A dividing head steps by 15 degrees when a sliding pin enters one of 24 holes in the back of a plate on its spindle. Design the pin. Measure forward from the body's flat front.

The pin slides in a 10 mm bore, 43 mm deep and closed at the rear. The plate's back is at 8.5 mm. Its holes taper by 1 in 10, from 5.5 mm at the mouth, over 6 mm. A pinion with 17 teeth of module 0.6 and a 20 degree pressure angle drives the pin through a 6 mm stroke. The pinion's axis crosses at -25 mm, 9.5 mm above the pin's. In front of the body, a bearing flange comes within 3.5 mm of the pin's axis.

No spring holds the pin in, and it must locate without play. If the spindle's lock slips, the plate pushes it sideways with 530 N. Oil and fine chips are present. Annual need: 1,500.

Two jobs meet in this pin: a rack for the pinion and a point that locates without play. It is turned from 42CrMo4, then hardened and ground, since both the teeth and the taper rub.

The barrel is 9.97 mm in diameter and 36 mm long. Eight rack gaps cover the 6 mm stroke with teeth to spare at both ends, and their mesh keeps the pin from turning.

The point has the holes' taper of 1 in 10, from 6 to 5 mm. It wedges home 5 mm deep, and a taper this slow stays in by friction. Drawn back against the bore's floor, the tip is 1 mm clear of the plate.

The taper takes up the play in the hole, but not the barrel's 0.03 mm in its bore. With 36 mm of barrel and 12 mm of overhang, that grows to 0.03 x (1 + 2 x 12 / 36) = 0.05 mm at the plate, so the pin as drawn does not locate without play. Before it is made, the barrel must grow to 9.99 mm, ground to fit a honed bore with 0.01 mm of play. The 0.017 mm then left at the plate is taken up by turning the spindle against the pin, always the same way, before locking it. So close a fit would trap air and oil behind the pin in its closed bore, so the barrel also needs a flat, 0.3 mm deep, along its whole length on the side away from the rack.

Ahead of the barrel, the nose is 6 mm thick and passes the bearing flange by 0.5 mm. Fully forward, the barrel ends 1 mm inside the body. The side load then acts about 12 mm from the step: 530 x 12 / 21.2 mm³ = 300 MPa, which hardened steel can take.

The part in OpenSCAD (millimetres):

```openscad
// Direct pin, drawn back. Z points forward, with the body's flat front at z = 31; -X is up, toward the pinion.

$fn = 96;

PLAY = 0.03;
EDGE = 0.5;
DIAL_X = 39.5;
DIAL_HOLE_D = 5.5;
DIAL_TAPER = 0.1;
PINION_X = 6;
PINION_MODULE = 0.6;
PIN_D = 10;
PIN_X = [-12, 24, 28.5, 38.5];  // back, step, taper, tip
PIN_STROKE = 6;
RACK_GAPS = [-5:2];
PIN_EDGE = 0.8;
PIN_NOSE = DIAL_HOLE_D - DIAL_TAPER * (PIN_X[2] + PIN_STROKE - DIAL_X);
PIN_TIP = DIAL_HOLE_D - DIAL_TAPER * (PIN_X[3] + PIN_STROKE - DIAL_X);
BACKLASH = 0.05;
PRESSURE = 20;

// The point a given length along the way from a to b.
function toward(a, b, length) = a + length * (b - a) / norm(b - a);

// Half section about Z; a corner is [diameter, z] or [diameter, z, chamfer].
module section(corners) {
    p = [for (c = corners) [c[0] / 2, c[1]]];
    n = len(p);
    polygon([
        for (i = [0:n - 1])
            each len(corners[i]) > 2
                ? [toward(p[i], p[(i + n - 1) % n], corners[i][2]),
                   toward(p[i], p[(i + 1) % n], corners[i][2])]
                : [p[i]]
    ]);
}

// Half the width of the rack's tooth gap, so far above the pitch line.
function gap(pitch_module, backlash, rise) =
    (PI * pitch_module / 2 + backlash) / 2 + rise * tan(PRESSURE);

module rack_gap() {
    top = PINION_MODULE;
    root = -1.25 * PINION_MODULE;
    top_y = gap(PINION_MODULE, BACKLASH, top);
    root_y = gap(PINION_MODULE, BACKLASH, root);
    polygon([[-top, -top_y], [-root, -root_y], [-root, root_y], [-top, top_y]]);
}

module pin() {
    back = PIN_X[0];
    step = PIN_X[1];
    taper = PIN_X[2];
    tip = PIN_X[3];
    difference() {
        rotate_extrude()
            section([
                [0, back],
                [PIN_D - PLAY, back, PIN_EDGE],
                [PIN_D - PLAY, step, EDGE],
                [PIN_NOSE, step],
                [PIN_NOSE, taper],
                [PIN_TIP, tip, EDGE],
                [0, tip]
            ]);
        // the rack, on -X
        rotate([90, 0, 0])
            linear_extrude(height = 2 * PIN_D, center = true)
                for (k = RACK_GAPS)
                    translate([PINION_MODULE - PIN_D / 2, PINION_X + k * PI * PINION_MODULE])
                        rack_gap();
    }
}

pin();
```
